- Job: guide and seal the sliding rod where it leaves an electric actuator, and come out for new seals.
- Datum: the front face of the housing's nose, 40 mm across.
- Housing: thread M28 x 1.5, 10 mm deep, then a 3 mm thread relief, and from 13 mm on a 25 mm bore with an O-ring in its wall, centred 16.65 mm deep. A rubber stop lies behind, from 20 mm on.
- Rod: hard chromed, 15.95 mm, up to 127 mm/s. An outside slide takes the side loads.
- Seals to house: a U-cup 16 x 22 x 4 mm and a wiper 16 x 22 x 3 mm.
- With the rod retracted, its spanner flats end 8 mm ahead of the datum and must stay uncovered.
- Surroundings: dust, oil mist, splashes; grease inside.
- Quantity: 1,000 a year.

Brass C360 runs well against chrome and cuts quickly, so the gland is its own bearing and needs no bush. Bore, pilot and thread are turned in one chucking, which keeps the rod true to the housing.

The bore is 16 mm, 0.05 mm over the rod. Behind the seal it guides over about 10 mm. The wiper sits at the mouth and the U-cup behind it, in 22 mm grooves with a land between them.

A 31 mm flange seats on the nose. The thread does the holding, and a 24.95 mm pilot from 10 to 20 mm does the centring and meets the O-ring. Its chamfered tip passes the O-ring without cutting it. The pilot's end also backs the rubber stop.

In front the gland stands out 7 mm, which leaves 1 mm to the rod's flats. Four milled slots, 8 mm wide and 2 mm deep, take a wrench for changing seals.

CAD program (FreeCAD, mm):

```python
"""Gland."""

import math
import FreeCAD as App
import Part
from FreeCAD import Vector

EDGE = 0.6  # off the diameter: the outer edges have 0.3 chamfers
LEAD_IN = 0.5  # chamfer on seats and spigots
SPIGOT_PLAY = 0.05
NOSE_L = 15
BUMPER_ROOM_AT = 5
GLAND_FLANGE_D, GLAND_FLANGE_T = 31, 1
GLAND_D, GLAND_OUT = 28.5, 4.5
CROWN_D, CROWN_BORE, CROWN_OUT = 26.5, 21, 7
CROWN_SLOT_W = 8
CROWN_SLOT_DEPTH = 2
GLAND_THREAD = 28
GLAND_THREAD_L = 10
GLAND_RELIEF_D = 25.8
GLAND_RELIEF_W = 2.5
GLAND_PILOT_D, GLAND_BORE = 25, 16
SEAL_D = 22
SEAL_GROOVE_W = 4.5
SEAL_Z = 4.5
WIPER_H = 3
WIPER_Z = -0.8
WIPER_MOUTH_D = 19.5
GLAND_L = NOSE_L + BUMPER_ROOM_AT


def half_section(points):
    """The half section of a turned piece, from (diameter, z) corners."""
    corners = [Vector(d / 2, 0, z) for d, z in points]
    return Part.Face(Part.makePolygon(corners + corners[:1]))


def band(bore, outer, start, end):
    return half_section([(bore, start), (outer, start), (outer, end), (bore, end)])


def spigot_outline(bore, root, tip):
    """A spigot for that bore, from its root to its tip, with a 30 degree lead-in."""
    d, way = bore - SPIGOT_PLAY, math.copysign(1, tip - root)
    return [(d, root), (d, tip - way * 0.9), (d - 2 * LEAD_IN, tip)]


def revolve(section):
    return section.revolve(Vector(0, 0, 0), Vector(0, 0, 1), 360)


GLAND_FRONT = [(CROWN_D - EDGE, -CROWN_OUT), (CROWN_D, EDGE / 2 - CROWN_OUT), (CROWN_D, -GLAND_OUT), (GLAND_D - EDGE, -GLAND_OUT), (GLAND_D, EDGE / 2 - GLAND_OUT),
               (GLAND_D, -GLAND_FLANGE_T), (GLAND_FLANGE_D - EDGE, -GLAND_FLANGE_T), (GLAND_FLANGE_D, EDGE / 2 - GLAND_FLANGE_T)]
GLAND_REAR = [(GLAND_FLANGE_D, 0), (GLAND_THREAD, 0), (GLAND_THREAD, GLAND_THREAD_L - 1), (GLAND_THREAD - 2, GLAND_THREAD_L), *spigot_outline(GLAND_PILOT_D, GLAND_THREAD_L, GLAND_L)]
GLAND_MOUTH = [(CROWN_BORE, -CROWN_OUT), (CROWN_BORE, -GLAND_OUT), (WIPER_MOUTH_D, -GLAND_OUT), (WIPER_MOUTH_D, WIPER_Z + WIPER_H), (GLAND_BORE, WIPER_Z + WIPER_H)]

gland = revolve(half_section([*GLAND_FRONT, *GLAND_REAR, (GLAND_BORE + 2 * LEAD_IN, GLAND_L), (GLAND_BORE, GLAND_L - LEAD_IN), *GLAND_MOUTH[::-1]]))
gland = gland.cut(revolve(band(GLAND_RELIEF_D, GLAND_FLANGE_D, 0, GLAND_RELIEF_W)))
gland = gland.cut(Part.makeCylinder(SEAL_D / 2, WIPER_H, Vector(0, 0, WIPER_Z)))
gland = gland.cut(Part.makeCylinder(SEAL_D / 2, SEAL_GROOVE_W, Vector(0, 0, SEAL_Z)))
slot = Part.makeBox(GLAND_FLANGE_D, CROWN_SLOT_W, CROWN_SLOT_DEPTH, Vector(-GLAND_FLANGE_D / 2, -CROWN_SLOT_W / 2, -CROWN_OUT))
for angle in (0, 90):
    gland = gland.cut(slot.rotated(Vector(0, 0, 0), Vector(0, 0, 1), angle))

result = gland.removeSplitter()
Part.show(result)
```
